Fixed foot of a robot arm that carries 220 kg; everything above it swings. Datum: swing axis at floor level, x to the rear, z up, in mm.
- Floor: eight M20 anchors at (±240, ±305) and (±305, ±240); four 12 mm dowels at (±274, ±274).
- Swing reducer: output face at z 235, spigot 400, twelve M16 screws from below on a 300 circle, 8 mm pin at (150, 0), grease way at (-120, 0). Its 440 body turns just above.
- A stop segment turns at z 269 to 289, from radius 246 outward; its screw heads hang down to z 259 at radius 268 to 284.
- Cable tube: 75 across, flange 120 against z 200 from below; it must run true with the reducer.
- Crash stop: 35 rod along y at x 306, z 238. On it a dog slides over a track at z 208, with a crush sleeve 56 across on either side; 110 kN pushes outward at y ±154.
- Connector plate 424 × 180 at x 450; battery hatch 232 × 112 at y 340.
- Peak loads: 26 kN m tilting, 12.3 kN m turning; in a crash the stop takes 7.1 kJ over 57 mm, which is 125 kN with the rod's friction, and turns the foot with 125 × 0.306 = 38 kN m.
- The 1,120 kg arm is lifted by its foot.
- 600 a year.

The part has to take a 110 kN blow and hold rooms for connectors and battery, and 600 a year pays for a pattern. That points to ductile iron, sand-cast with cores.

A hollow cone with a 17 mm wall leads the tilting moment from the reducer to the floor. It narrows from 580 to 450 mm. The deck under the reducer is 35 mm thick and takes the M16 screws from below.

Only four corner pads touch the floor, so little is milled; the plate between them stays 10 mm clear. Four anchors about 0.61 m from the far edge share the tilt: 26 / (4 × 0.61) = 11 kN each. A crash pushes all eight sideways, 0.39 m from the axis: 38 / (8 × 0.39) = 12 kN each, which is little for an M20. Each pad also has three M16 threads for lifting gear.

The rod's ends sit in two 26 mm walls, each with ribs on either side of the thrust. The tube's bore and the reducer's seat are both cut from above in one set-up, so that they run true.

The model, in build123d:

```python
"""Base."""

import functools
import math
from collections import defaultdict, namedtuple
from build123d import *

X, Y, Z = Vector(1, 0, 0), Vector(0, 1, 0), Vector(0, 0, 1)
PITCH = {3: 0.5, 4: 0.7, 5: 0.8, 6: 1, 8: 1.25, 10: 1.5, 12: 1.75, 16: 2}
CLEAR = {3: 3.4, 4: 4.5, 5: 5.5, 6: 6.6, 8: 9, 10: 11, 12: 13.5, 16: 18}  # ISO 273, medium; M16 takes the whole-number drill
LEAD = 0.8  # lead-in of every seat and spigot
PLUG_D = 12
PLUG_PITCH = 1.5
TAPER_PLUG = (10, 14, 2)  # DIN 906: its length, the countersink that it lies under, and how deep
DOWELS = {6: (16, 10), 8: (20, 12), 16: (40, 20)}  # ISO 8734: length, and how far it is pressed in
TIGHT = {6: 5.98, 8: 7.98, 16: 15.97}
ZERO_MARK = (3, 2.5)  # a drilled spot on either side of each joint; the two stand in line at that axis's zero
Reducer = namedtuple("Reducer", "flange thick spigot back body front out face circle screws screw sunk out_circle out_screws out_screw bore carrier race o_ring bearing way dowel")
RV1 = Reducer(520, 30, 450, 13, 440, 82, 400, 92, 490, 16, 12, 0, 300, 12, 16, 141, -2, 410, (264, 3), (130, 165, 18), (120, 180), (8, 150, 0))
RV2 = Reducer(330, 30, 290, 60, 288, 65, 252, 85, 310, 16, 12, 0, 204, 16, 16, 53, -51, 270, (118, 2), None, (113, -90), (8, 102, 90))  # axes 2 and 3
RV6 = Reducer(188, 19, 156, 20, 158, 45, 130, 52, 174, 16, 6, 7, 92, 9, 10, 35, -10, 140, (66, 2), (30, 47, 9), (28, 60), (6, 46, 180))
RV2_GROUP = (12, 28.5)
SEAL1 = (75, 95, 10)
FOOT, FOOT_CORNER, PAD_FROM, PAD_TOP, PLATE = 338, 46, 177, 38, (10, 32)  # half width, cut corner
CONE = [(290, 20), (290, 65), (225, 175), (225, 235), (240, 235), (240, 283)]
BASE_WALL, BASE_DECK = 17, (200, 235)
ANCHOR, ANCHOR_D, DOWEL_AT, DOWEL_D = (240, 305), 22, 274, 12
LIFTING, LIFTING_D = [(204, 310), (232, 232), (310, 204)], 16  # in each corner pad, the threads of a fork pocket or of a swivel hoist ring
REAR_BOX, REAR_TOP, REAR_WALL = [(100, 184), (318, 184), (365, 220), (450, 220)], 204, 14
REAR_X = 450
PANEL = (424, 180)
PANEL_Z = 108
GASKET_GAP = 0.85
PANEL_SCREWS = [(y, z) for y in (-198, -66, 66, 198) for z in (-78, 78)]
BASE_EARTH = Vector(95, 0, BASE_DECK[0])
REAR_FLOOR = PLATE[0] + REAR_WALL
SIDE_BOX = 125
SIDE_TOP = 156
HATCH = (232, 112)
HATCH_Z = 94
SIDE_WALL, GLAND_AT = (274, 282), (-8, 74)  # the wall that shuts the battery's room, and the gland in it
HATCH_SCREWS = [(x, z) for x in (-106, 106) for z in (-46, 46)]
DOG_AT = Vector(306, 0, 238)
DOG_TRAVEL = 45
DOG_T = 24
DOG_BORE = 35.5
CRUSH = (56, 94)
STOP_PAD = (34, 56, 3)
ROD_SEAT = 8
TRACK = (76, 136)
TRACK_Z = REAR_TOP + 4
ABUTMENT_Y, ABUTMENT_T, ABUTMENT_RIB = DOG_T // 2 + CRUSH[1] + DOG_TRAVEL + STOP_PAD[2], 26, 74
ABUTMENT_SIDE = [(250, REAR_TOP - 2), (364, REAR_TOP - 2), (352, 264, 5), (258, 264, 5)]
KEEPER_SCREWS = (56, 8)
TUBE1 = (SEAL1[0], 65, 120, 8, 216)
TUBE1_SCREWS = (100, 4, 6)
SKIRT = [(262, 289), (290, 289), (290, 310), (270, 327), (270, 370)]
RING_SEAT = 327
KIDNEYS = (0, 120, 240)
KIDNEY_R = RV6.out_circle / 2
KIDNEY_SCREW = 28


def aim(at, way, x=None):
    """A place whose z points along way."""
    way = Vector(way).normalized()
    return Plane(Vector(at), x_dir=x or (Y if abs(way.X) > 0.99 else X - way * way.X), z_dir=way).location


def spot(place, x=0, y=0, z=0):
    return (place * Pos(x, y, z)).position


def way_of(place, way=Z):
    return spot(place, *way) - place.position


def polar(radius, angle):
    return radius * math.cos(math.radians(angle)), radius * math.sin(math.radians(angle))


def ring(place, d, count, z=0, start=0):
    return [spot(place, *polar(d / 2, start + k * 360 / count), z) for k in range(count)]


def corners(w, h):
    return [(u * w / 2, v * h / 2) for u, v in ((-1, -1), (1, -1), (1, 1), (-1, 1))]


def outline(points):
    """A face through (u, v) corners; a third number rounds that corner."""
    runs, flat = [], [Vector(p[0], p[1]) for p in points]
    for k, point in enumerate(points):
        here, radius = flat[k], point[2] if len(point) > 2 else 0
        a, b = (flat[k - 1] - here).normalized(), (flat[(k + 1) % len(flat)] - here).normalized()
        half = math.acos(max(-1, min(1, a.dot(b)))) / 2
        runs.append([here + a * (radius / math.tan(half)), here + (a + b).normalized() * (radius / math.sin(half) - radius), here + b * (radius / math.tan(half))] if radius else [here])
    edges = []
    for run, following in zip(runs, runs[1:] + runs[:1]):
        if len(run) == 3:
            edges.append(Edge.make_three_point_arc(*run))
        if (run[-1] - following[0]).length > 1e-6:
            edges.append(Edge.make_line(run[-1], following[0]))
    return Face(Wire(edges))


def panel(w, h, r=0, at=(0, 0)):
    return outline([(at[0] + u, at[1] + v, r) for u, v in corners(w, h)])


def obround(a, b, d):
    a, b = Vector(*a), Vector(*b)
    along = (b - a).normalized() * (d / 2)
    side = Z.cross(along)
    return Face(Wire([Edge.make_line(a - side, b - side), Edge.make_three_point_arc(b - side, b + along, b + side),
                      Edge.make_line(b + side, a + side), Edge.make_three_point_arc(a + side, a - along, a - side)]))


def along_x(face, start, end, mode=Mode.ADD):
    return extrude(Plane.YZ.offset(start) * face, amount=end - start, dir=X, mode=mode)


def along_y(face, start, end, mode=Mode.ADD):
    return extrude(Plane.XZ.offset(-start) * face, amount=end - start, dir=Y, mode=mode)


def along_z(face, start, end, mode=Mode.ADD, place=Location()):
    return extrude(place * Pos(0, 0, start) * face, amount=end - start, dir=way_of(place), mode=mode)


def spun(profile, place=Location(), mode=Mode.ADD):
    """Revolves a closed (radius, height) profile about the z of place."""
    return revolve(place * (Plane.XZ * outline(profile)), axis=Axis(place.position, way_of(place)), mode=mode)


def blend(builder, radius, where=lambda at: True):
    """Rounds the inside corners that the last feature has made."""
    sides = defaultdict(list)
    for face in builder.faces():
        for edge in face.edges():
            sides[edge].append(face)

    def hollow(edge):
        a, b = (face.normal_at(edge @ 0.5) for face in sides[edge])
        return a.dot(b) < 0.99 and builder.part.is_inside(edge @ 0.5 + (a - b).normalized() * 0.2)

    fillet([edge for edge in builder.edges(Select.NEW) if len(sides[edge]) == 2 and where(edge @ 0.5) and hollow(edge)], radius)


def core(face, start, end, radius, along=along_y):
    """A cored pocket, rounded at its floor, which lies at end."""
    with BuildPart(mode=Mode.PRIVATE) as pocket:
        along(face, start, end)
        fillet(pocket.faces().sort_by({along_x: Axis.X, along_y: Axis.Y, along_z: Axis.Z}[along])[-(end > start)].edges(), radius)
    return pocket.part


Flat = namedtuple("Flat", "name at way size")
Seat = namedtuple("Seat", "name at way d depth fit", defaults=[False])
Slot = namedtuple("Slot", "name at way d depth travel blind", defaults=[False])
Mouth = namedtuple("Mouth", "name at way d depth", defaults=[LEAD])
Land = namedtuple("Land", "name at way face run d size", defaults=[12, 60])
Holes = namedtuple("Holes", "name at way d depth kind pitch jig", defaults=["drill", None, False])  # drill, sink, ream, blind ream, tap, tap through, cone
POINT, JIG_POINT = math.tan(math.radians(20)), math.tan(math.radians(31))  # of 140 degree carbide drills, and of the 118 degree ones that go through a jig


def tap_drill(holes):
    pitch = holes.pitch or PITCH[holes.d]
    return round(holes.d - pitch + 0.01, 1), pitch


def cutter_profile(cut):
    r, depth = cut.d / 2, cut.depth
    if isinstance(cut, Mouth):
        return [(0, 0), (r + depth, 0), (r, -depth), (0, -depth)]
    if isinstance(cut, Seat):
        mouth = [(r + LEAD, 0), (r, -LEAD)] if cut.fit else [(r, 0)]
        return [(0, 0), *mouth, (r, -depth), (0, -depth)]
    if cut.kind == "cone":
        return [(0, 0), (r, 0), (0, -r)]
    point, run_out = (JIG_POINT, 0.5) if cut.jig else (POINT, 1)
    if cut.kind == "blind ream":
        return [(0, 0), (r, 0), (r, -depth), (r - 0.1, -depth), (r - 0.1, -depth - run_out), (0, -depth - run_out - (r - 0.1) * point)]
    if cut.kind == "tap":
        core, pitch = tap_drill(cut)
        return [(0, 0), (r, 0), (r, -depth), (core / 2, -depth), (core / 2, -depth - 3 * pitch), (0, -depth - 3 * pitch - core / 2 * point)]
    return [(0, 0), (r, 0), (r, -depth), (0, -depth - (r * point if cut.kind == "drill" else 0))]


def in_jig(holes):
    return [hole._replace(jig=True) for hole in holes]


def machine(cuts):
    """Takes seats, slots and holes out of the part that is being built."""
    tools = []
    for cut in cuts:
        if isinstance(cut, Slot):
            tool = Solid.extrude(obround((-cut.travel / 2, 0), (cut.travel / 2, 0), cut.d), -Z * cut.depth)
        elif isinstance(cut, Land):
            tools.append(aim(cut.at + cut.face * (cut.d / 2), cut.way, cut.run) * Solid.extrude(obround((0, 0), (cut.size, 0), cut.d), Z * cut.size))
            continue
        elif not isinstance(cut, Flat):
            tool = Solid.revolve(Plane.XZ * outline(cutter_profile(cut)), 360, Axis.Z)
        else:
            continue
        tools += [aim(at, cut.way) * tool for at in ([cut.at] if isinstance(cut, (Seat, Mouth)) else cut.at)]
    add(tools, mode=Mode.SUBTRACT, clean=False)


def tapped(name, at, way, d, engaged):
    return Holes(name, at, way, d, math.ceil(engaged + 1.6 * PITCH[d]), "tap")


def taper_port(name, at, way, passage):
    """A grease port whose plug lies under the surface."""
    return in_jig([Holes(name, [at], way, PLUG_D, TAPER_PLUG[0] + TAPER_PLUG[2] + 3, "tap", PLUG_PITCH), Holes(name, [at], way, 10.5, passage), Holes(name, [at], way, TAPER_PLUG[1], 0, "cone")])


def dowel_holes(name, at, way, d):
    return Holes(name, at, way, TIGHT[d], DOWELS[d][1] + 1, "blind ream")


def zero_mark(at, way):
    return Holes("Zero mark", [Vector(at)], way, *ZERO_MARK)


def output_screws(rv, place, z):
    if rv is RV6:  # three groups between the crankshafts
        return [spot(place, *polar(KIDNEY_R, group + k * KIDNEY_SCREW), z) for group in KIDNEYS for k in (-1, 0, 1)]
    if rv is RV2:  # four groups, which leave room for the motor's screws, the dowel and the grease way
        return [spot(place, *polar(rv.out_circle / 2, group + side * a), z) for group in range(0, 360, 90) for side in (-1, 1) for a in RV2_GROUP]
    return ring(place, rv.out_circle, rv.out_screws, z, 15 if rv is RV1 else 0)


def output_dowel(rv, place):
    return place * aim((*polar(*rv.dowel[1:]), rv.face), -Z)


def output_seat(name, rv, place, depth):
    out = -way_of(place)
    return [Seat(name + " output", spot(place, z=rv.face - depth), out, rv.out, depth, True), dowel_holes(name + " dowel", [output_dowel(rv, place).position], out, rv.dowel[0])]


RV1_AT = aim((0, 0, RING_SEAT), -Z)
QUARTERS = [lambda x, y: (x, y), lambda x, y: (-y, x), lambda x, y: (-x, -y), lambda x, y: (y, -x)]
ROD_END = DOG_AT + Y * (ABUTMENT_Y + ABUTMENT_T)
KEEPER_AT = aim(ROD_END - Z * 4, Y)
KEEPER_HOLES = [(k * KEEPER_SCREWS[0] / 2, KEEPER_SCREWS[1]) for k in (-1, 1)]


@functools.cache
def base_casting():
    with BuildPart() as abutments:  # of the stop: a wall, with a rib on either side of the crush sleeve
        along_y(outline(ABUTMENT_SIDE), ABUTMENT_Y - ABUTMENT_RIB, ROD_END.Y)
        along_x(outline([(ABUTMENT_Y - ABUTMENT_RIB, 190), (ROD_END.Y, 190), (ROD_END.Y, 270), (ABUTMENT_Y, 270), (ABUTMENT_Y - ABUTMENT_RIB, REAR_TOP + 4)]), 240, 370, Mode.INTERSECT)
        along_z(panel(CRUSH[0] + 16, 100, 5, (DOG_AT.X, ABUTMENT_Y - 50)), 190, 270, Mode.SUBTRACT)
        along_z(panel(200, 200, 0, (DOG_AT.X, ABUTMENT_Y)), REAR_TOP - 6, REAR_TOP)
        blend(abutments, 3)
        along_z(outline([(240, 60), (396, 60), (396, ROD_END.Y - 50), (346, ROD_END.Y), (240, ROD_END.Y)]), REAR_TOP - 5, 270, Mode.INTERSECT)
        mirror(about=Plane.XZ)
    with BuildPart() as rear:
        along_z(outline([(x, -y, 6) for x, y in REAR_BOX] + [(x, y, 6) for x, y in REAR_BOX[::-1]]), PLATE[0], REAR_TOP)
        fillet(rear.faces().sort_by(Axis.Z)[-1].edges(), 4)
    with BuildPart() as body:
        spun([(0, 20), CONE[0], (*CONE[1], 20), (*CONE[2], 20), *CONE[3:5], (*CONE[5], 3), (0, CONE[5][1])])
        add(rear.part)
        blend(body, 6, lambda at: at.Z > CONE[0][1] + 1)
        along_y(outline([(-SIDE_BOX, PLATE[0] + 2), (SIDE_BOX, PLATE[0] + 2), (SIDE_BOX, SIDE_TOP, 6), (-SIDE_BOX, SIDE_TOP, 6)]), 150, FOOT + 2)
        blend(body, 6, lambda at: at.Z > CONE[0][1] + 1)
    corner = [(FOOT, FOOT - FOOT_CORNER, 20), (FOOT - FOOT_CORNER, FOOT, 20)]
    plate = outline([(*turn(x, y), r) for turn in QUARTERS for x, y, r in corner])
    pads = [outline([(*turn(x, y), r) for x, y, r in [(PAD_FROM, PAD_FROM, 0), (FOOT, PAD_FROM, 0), *corner, (PAD_FROM, FOOT, 0)]]) for turn in QUARTERS]
    with BuildPart() as foot:  # the plate, blended into cone and boxes
        along_z(panel(1000, 1000), *PLATE)
        add(body.part)
        blend(foot, 5)
        along_z(plate, PLATE[0], PAD_TOP, Mode.INTERSECT)
        fillet([edge for edge in foot.edges().filter_by_position(Axis.Z, PLATE[1], PLATE[1]) if min(edge.center().X, edge.center().Y) < 1 - FOOT], 3)
    with BuildPart() as anchors:  # the pads, blended into the cone
        for pad in pads:
            along_z(pad, 0, PAD_TOP + 10)
        spun([(CONE[0][0] - 2, PAD_TOP + 20), (CONE[0][0] - 2, PAD_TOP, 8), (2 * FOOT, PAD_TOP), (2 * FOOT, PAD_TOP + 20)], mode=Mode.SUBTRACT)
        fillet([edge for edge in anchors.edges().filter_by_position(Axis.Z, PAD_TOP, PAD_TOP) if math.hypot(edge.center().X, edge.center().Y) > FOOT + 50], 3)
    with BuildPart() as base:
        add([body.part, foot.part, anchors.part, abutments.part])
        along_z(panel(*TRACK, 8, (DOG_AT.X, 0)), REAR_TOP - 2, TRACK_Z)
        blend(base, 3)
        along_x(outline([(220, 190), (SKIRT[1][0], 236), (SKIRT[1][0], 255, 2), (220, 255)]), -10, 10)  # lug for the zero mark
        # cored rooms
        ceiling = BASE_DECK[0] - 3
        spun([(0, -1), (290 - BASE_WALL, -1), (290 - BASE_WALL, 60, 20), (225 - BASE_WALL, 170, 20), (225 - BASE_WALL, ceiling, 12), (0, ceiling)], mode=Mode.SUBTRACT)
        spun([(0, BASE_DECK[1] + 6), (RV1.body / 2 + 6, BASE_DECK[1] + 6, 4), (RV1.body / 2 + 6, 290), (0, 290)], mode=Mode.SUBTRACT)
        room = [(100, 164), (322, 164), (371, 206), (REAR_X - 16, 206)]
        add(core(outline([(x, -y, 12) for x, y in room] + [(x, y, 12) for x, y in room[::-1]]), REAR_FLOOR, REAR_TOP - REAR_WALL - 8, 8, along_z), mode=Mode.SUBTRACT)
        along_x(panel(PANEL[0] - 54, PANEL[1] - 48, 10, (0, PANEL_Z)), REAR_X - 20, REAR_X + 1, Mode.SUBTRACT)
        for span in ((170, SIDE_WALL[0]), (SIDE_WALL[1], FOOT - 16)):
            along_y(panel(2 * SIDE_BOX - 28, 106, 10, (0, 89)), *span, Mode.SUBTRACT)
        along_y(panel(HATCH[0] - 42, HATCH[1] - 40, 10, (0, HATCH_Z)), FOOT - 20, FOOT + 3, Mode.SUBTRACT)
    return base.part


HATCH_Y = FOOT + 2
ANCHORS = [Vector(u * a, v * b, PAD_TOP) for u, v in corners(2, 2) for a, b in (ANCHOR, ANCHOR[::-1])]
LIFTING_HOLES = [Vector(*turn(*p), PAD_TOP) for turn in QUARTERS for p in LIFTING]
HATCH_AT = aim((0, HATCH_Y + GASKET_GAP, HATCH_Z), Y)
GLAND_IN = aim((GLAND_AT[0], SIDE_WALL[0], GLAND_AT[1]), -Y)
TUBE1_AT = aim((0, 0, BASE_DECK[0]), Z)
BASE_PORT = (Vector(-CONE[2][0], 0, 216), -X)
BASE_CUTS = [
    Flat("Feet", Vector(), -Z, (2 * FOOT, 2 * FOOT)),
    Seat("Bolt face", Z * (BASE_DECK[0] - 3), -Z, 340, 3),
    Seat("Cable tube bore", Z * (BASE_DECK[1] + 6), Z, TUBE1[0], BASE_DECK[1] - BASE_DECK[0] + 10, True),  # bored with the reducer's seat, so that the seal runs true on the tube
    Mouth("Cable tube bore", TUBE1_AT.position, -Z, TUBE1[0]),
    Holes("Reducer 1 output screws", output_screws(RV1, RV1_AT, RING_SEAT - BASE_DECK[0]), -Z, CLEAR[16], 41),
    tapped("Cable tube screws", ring(TUBE1_AT, *TUBE1_SCREWS[:2], start=45), -Z, 6, 12),
    tapped("Earth screw", [BASE_EARTH], -Z, 6, 14),
    *output_seat("Reducer 1", RV1, RV1_AT, 6),
    Holes("Anchor holes", [p - Z * PAD_TOP for p in ANCHORS], -Z, ANCHOR_D, PAD_TOP + 1),
    Holes("Anchor spot faces", ANCHORS, Z, 40, 1, "sink"),
    Holes("Dowel holes", [Vector(u, v, 0) for u, v in corners(2 * DOWEL_AT, 2 * DOWEL_AT)], -Z, DOWEL_D, PAD_TOP + 1, "ream"),
    Holes("Grease riser", [Vector(*polar(*RV1.way), BASE_DECK[1])], Z, 13, 26),
    Holes("Lifting threads", [p - Z * PAD_TOP for p in LIFTING_HOLES], -Z, LIFTING_D, PAD_TOP, "tap through"),
    Holes("Lifting spot faces", LIFTING_HOLES, Z, 30, 1, "sink"),
    Flat("Stop dog track", Vector(DOG_AT.X, 0, TRACK_Z), Z, TRACK),
    *in_jig([Holes("Stop rod bore", [ROD_END], Y, DOG_BORE, ROD_END.Y + ABUTMENT_Y + ROD_SEAT)]),
    tapped("Keeper screws", [spot(KEEPER_AT, *p) for p in KEEPER_HOLES], Y, 8, 12),
    Flat("Connector face", Vector(REAR_X, 0, (PLATE[0] + REAR_TOP) / 2), X, (440, REAR_TOP - PLATE[0] + 1)),
    Holes("Connector plate screws", [Vector(REAR_X, y, PANEL_Z + z) for y, z in PANEL_SCREWS], X, 6, 10, "tap"),
    Flat("Hatch face", Vector(0, HATCH_Y, 84), Y, (2 * SIDE_BOX, 144)),
    Holes("Hatch screws", [spot(HATCH_AT, *p, -GASKET_GAP) for p in HATCH_SCREWS], Y, 6, 12, "tap"),
    Holes("Battery gland", [spot(GLAND_IN, z=SIDE_WALL[0] - SIDE_WALL[1])], Y, PLUG_D, SIDE_WALL[1] - SIDE_WALL[0], "tap through", PLUG_PITCH),
    *taper_port("Grease inlet 1", *BASE_PORT, 108),
    zero_mark((0, SKIRT[1][0], 248), Y),
]

with BuildPart() as base:
    add(base_casting())
    machine(BASE_CUTS)

result = base.part
```
